- Job: the airtight floor between the blower room and the pressure plenum in an air shower's side case.
- Datum: x outward from the chamber face, y from the case's middle, z from the floor. Underside at z = 542 mm.
- Sides: partitions with inner faces at y = ±359; their front flanges, face at x = 3.2, and their back flanges, at x = 248 to 249, leave y = ±330 open. Their folds, and those of the skin's seam, have an inside radius of 3 mm.
- Back: skin at x = 249. At y = 0 its seam, 2 mm thick, reaches in to x = 235.
- Below: blower outlet, 64 mm (x) by 96 mm (y), centred at x = 175.5, y = 91, with an 18 mm foam border. A latch keeper hangs at x = 16 to 36, y = ±20.
- Above: a filter wall stands on it at x = 108 to 128.
- Front: two wall panels meet at z = 567. The foam of both must seal at x = 3.2, between z = 555 and 591.
- Air: 0.106 m³/s; pressure difference up to 375 + 250 + 40 = 665 Pa.
- Up to 85% humidity. 600 a year.

With 665 Pa across it, the deck carries at most 0.246 × 0.718 × 665 = 117 N. A tray of 1 mm stainless steel 304, with flanges turned up on all four sides, takes that. The flanges also give faces for welding to the partitions and the skin. It is laser-cut and folded, and the steel withstands the humid air without paint.

The front flange is 50 mm high, the others 20. It runs from z = 542 to 592, which puts 25 mm on each side of the panels' joint, so one flange seats the foam of both. It is 660 mm long and fills the gap between the partitions' flanges in the same plane.

The outlet opening is 64 x 96 mm, equal to the blower's, so the air meets no step at 0.106 / (0.064 × 0.096) = 17 m/s. It begins 15.5 mm behind the filter wall's foot and so feeds only the plenum behind the filter.

A slot in the back edge clears the skin's seam. The slot and the open corners are closed with silicone.

The model, in OpenSCAD:

```openscad
// Fan deck. The origin is the middle of its underside: x = 126.1, y = 0, z = 542 from the brief's datum.

$fn = 96;

WIDTH = 1300;
PASSAGE = 800;
CASE_W = (WIDTH - PASSAGE) / 2;
SHEET = 1;
PANEL_T = 1.2;
PLATE = 2.5;
LONG_BEND = 3;  // inside radius of the partitions' and the skin's folds
CORNER = LONG_BEND + SHEET;
FLANGE = 20;
BAY = 360;      // half the span over the partitions' outer faces
OPENING = 330;  // half the span between their seats
PANEL_FOAM_SET = 2;
SEAT = PANEL_T + PANEL_FOAM_SET;
BACK = CASE_W - SHEET;
SEAM_FLANGE = 15;
SEAM_PLAY = 0.2;
DECK_SEAT = 50;
FAN_X = 141;
FAN_Y = -50;
SCROLL_W = 64;
SCROLL_RIGHT = 190;
CUTOFF = 92;
OUTLET_SIZE = [SCROLL_W, SCROLL_RIGHT - CUTOFF - 2 * SHEET];
OUTLET_AT = [FAN_X + PLATE + SCROLL_W / 2, FAN_Y + (SCROLL_RIGHT + CUTOFF) / 2];
DECK_W = BACK - SEAT;
DECK_X = (BACK + SEAT) / 2;
eps = 0.01;

function both(half) = [-half, half];

function arc(centre, r, from, to, steps = 24) =
    [for (i = [0 : steps])
        let (a = from + (to - from) * i / steps)
        centre + r * [cos(a), sin(a)]];

// A box between two values on each axis.
module block(x, y, z) {
    translate([x[0], y[0], z[0]])
        cube([x[1] - x[0], y[1] - y[0], z[1] - z[0]]);
}

module window(size, radius, depth = 4) {
    linear_extrude(2 * depth, center = true)
        offset(r = radius)
            square([size[0] - 2 * radius, size[1] - 2 * radius], center = true);
}

// The section of a sheet that runs out along x and folds up to height.
module folded(out, height, t) {
    outer = 2 * t;
    centre = [out - outer, outer];
    polygon(concat(
        [[out - 2 * outer, 0]],
        arc(centre, outer, -90, 0),
        [[out, height], [out - t, height]],
        arc(centre, outer - t, 0, -90),
        [[out - 2 * outer, t]]
    ));
}

// A tray on z = 0. walls: [height, length] toward +x, +y, -x and -y.
module pan(length, width, t, walls) {
    outer = 2 * t;
    block(both(length / 2 - outer), both(width / 2 - outer), [0, t]);
    for (k = [0 : 3])
        rotate([0, 0, 90 * k])
            rotate([90, 0, 0])
                linear_extrude(walls[k][1], center = true)
                    folded((k % 2 == 0 ? length : width) / 2, walls[k][0], t);
}

// Room for the two skins' seam flanges.
module seam_slot(back, z) {
    through = [z[0] - eps, z[1] + eps];
    block([back + SHEET - SEAM_FLANGE - SEAM_PLAY, back + eps], both(SHEET + SEAM_PLAY), through);
    block([back - CORNER, back + eps], both(CORNER), through);
}

module deck() {
    end = [FLANGE, DECK_W - 2 * CORNER];
    difference() {
        pan(DECK_W, 2 * (BAY - SHEET), SHEET,
            [[FLANGE, 2 * OPENING], end, [DECK_SEAT, 2 * OPENING], end]);
        seam_slot(DECK_W / 2, [0, FLANGE]);
    }
}

difference() {
    deck();
    translate([OUTLET_AT[0] - DECK_X, OUTLET_AT[1], 0])
        window(OUTLET_SIZE, 2);
}
```
